To turn a camera head, a small gear on a gearmotor must drive an acetal gear of 80 teeth, module 1.5, 20° pressure angle and 12 mm width, at a centre distance of 90 mm. Counted from the shoulder of the motor's shaft, the seat is 10 mm in diameter and 11.7 mm long, with a 3 mm key from 1 to 11 mm that reaches 6.1 mm from the axis, and a thread in the shaft's end. The head needs up to 10 N·m, in both directions, at 60°/s. The pair runs without oil in a dry bay. One goes into each robot, 30 a year.

The centre distance leaves no choice of teeth: 2 × 90 / 1.5 − 80 = 40, which halves the head's torque to 5 N·m at this shaft.

The tooth load is then 5 / 0.030 = 167 N, which is light for steel. The key is the hard point. It carries 5 / 0.005 = 1,000 N on 1.1 × 10 mm, or 91 MPa, which would crush a plastic bore. So this gear is C45, and it runs dry against the acetal one.

It is a plain disc, 12 mm wide like its partner, without a hub. At 12 mm it stands 0.3 mm past the shaft's end, so a washer and screw there clamp it to the shoulder. The teeth are thinned by 0.12 mm for play. The blank is turned, hobbed and broached, then blackened; at 20 rpm it needs no hardening.

The part in FreeCAD (millimetres):

```python
"""Pan pinion."""

import math
import FreeCAD as App
import Part
from FreeCAD import Vector


MODULE = 1.5
BACKLASH = 0.12
GEAR_KEYS = {14: (5, 9.3), 10: (3, 6.4)}
PAN_TEETH, PAN_GEAR_Z = (80, 40), (1165, 1177)
WORM_SHAFT = (12, 18, 10, 30)


def keyway(key, length):
    return Part.makeBox(key[1], key[0], length, Vector(0, -key[0] / 2, 0))


def gear_outline(teeth):
    """Involute spur teeth of 20 degrees, with one on +X."""
    pitch, angle = MODULE * teeth / 2, math.radians(20)
    base, root, tip = pitch * math.cos(angle), pitch - 1.25 * MODULE, pitch + MODULE
    involute = lambda r: math.tan(math.acos(min(base / r, 1))) - math.acos(min(base / r, 1))
    half = lambda r: (math.pi * MODULE / 2 - BACKLASH) / (2 * pitch) + involute(pitch) - involute(r)
    low = max(base, root + 0.35 * MODULE)
    flank = [(root, half(low) + 0.22 * MODULE / root), *((r, half(r)) for r in (low, (low + tip) / 2, tip))]
    edges = []
    for k in range(teeth):
        up, down, next_up = (
            [Vector(r * math.cos(math.tau * n / teeth + way * a), r * math.sin(math.tau * n / teeth + way * a), 0)
             for r, a in flank]
            for n, way in ((k, -1), (k, 1), (k + 1, -1)))
        edges += [Part.LineSegment(up[0], up[1]).toShape(),
                  Part.Arc(up[1], up[2], up[3]).toShape(),
                  Part.LineSegment(up[3], down[3]).toShape(),
                  Part.Arc(down[3], down[2], down[1]).toShape(),
                  Part.LineSegment(down[1], down[0]).toShape(),
                  Part.LineSegment(down[0], next_up[0]).toShape()]
    return Part.Face(Part.Wire(edges))


PAN_GEAR_WIDTH = PAN_GEAR_Z[1] - PAN_GEAR_Z[0]
teeth = PAN_TEETH[1]
bore = WORM_SHAFT[2]
width = PAN_GEAR_WIDTH

gear = gear_outline(teeth).extrude(Vector(0, 0, width))
gear = gear.cut(Part.makeCylinder(bore / 2, width))
gear = gear.cut(keyway(GEAR_KEYS[bore], width))

result = gear
Part.show(result)
```
